- Job: the upright pivot on which a floor robot's squeegee unit swings 25° each way.
- Datum: the underside of a painted 40 mm square steel cross tube. The pin hangs from it for good.
- It carries a hub with two flanged polymer bushes, bore 30 mm. The stack of hub and flanges lies from 3.7 to 84.0 mm below the datum. The flanges are 42 mm across.
- Underneath, a 5 mm thick retaining washer is held by an M10 × 25 bolt. The washer must not pinch the stack.
- Load: the unit weighs 20 kg with its mass centre 350 mm behind the pin. Allow three times its weight for bumps.
- Wet, with detergent.
- 300 a year.

The moment alone would allow mild steel: 20 × 9.81 × 3 × 0.35 = 206 N m. On a 30 mm pin that is 206,000 / 2,637 = 78 MPa, well inside S235, which also welds straight to the cross tube. It is turned from bar.

But S235 does not stand the wet. Paint has no room in the 0.05 mm between journal and bush, and a bare journal rusts and wears the bushes. So the bar is stainless steel 304, which yields at about 200 MPa, still far above 78, and is welded to the cross tube with 309L filler. Journal, thread and the collar's running face are masked when the tube is painted.

The journal is 29.95 mm, to run in the 30 mm bushes. A 40 mm collar at the top gives the weld its rim and the upper bush flange a face to run on. It is 3.5 mm thick and the journal ends 84.2 mm below the tube, so the stack has 0.2 mm of play at each end. The washer tightens against the pin's end, not against the bushes.

An M10 hole 32 mm deep takes the 20 mm of bolt that passes the washer. A 1 mm chamfer leads the bushes on.

The model, in CadQuery:

```python
"""Swing pin, of stainless steel 304, drawn at its height on the robot: z = 0 is the ground, and the cross tube's underside, the datum, lies at RAIL_Z = 300."""

import cadquery as cq

RAIL = 40
FLOOR_Z = 340
RAIL_Z = FLOOR_Z - RAIL
YOKE_Z = (282, 294)
SWING_PIN_D = 30
YOKE_BUSH = (34, 26, 42, 2)
YOKE_HUB_Z = (YOKE_Z[1] - 76, YOKE_Z[1] + 0.3)

d, flange = SWING_PIN_D - 0.05, YOKE_BUSH[3] + 0.2
top, end = YOKE_HUB_Z[1] + flange, YOKE_HUB_Z[0] - flange
pin = (
    cq.Workplane("XY", origin=(0, 0, end))
    .circle(d / 2)
    .extrude(top - end)
    .faces("<Z")
    .chamfer(1)
    .faces(">Z")
    .workplane()
    .circle(RAIL / 2)
    .extrude(RAIL_Z - top)
    .faces("<Z")
    .workplane()
    .hole(10, 32)
)

result = pin
```
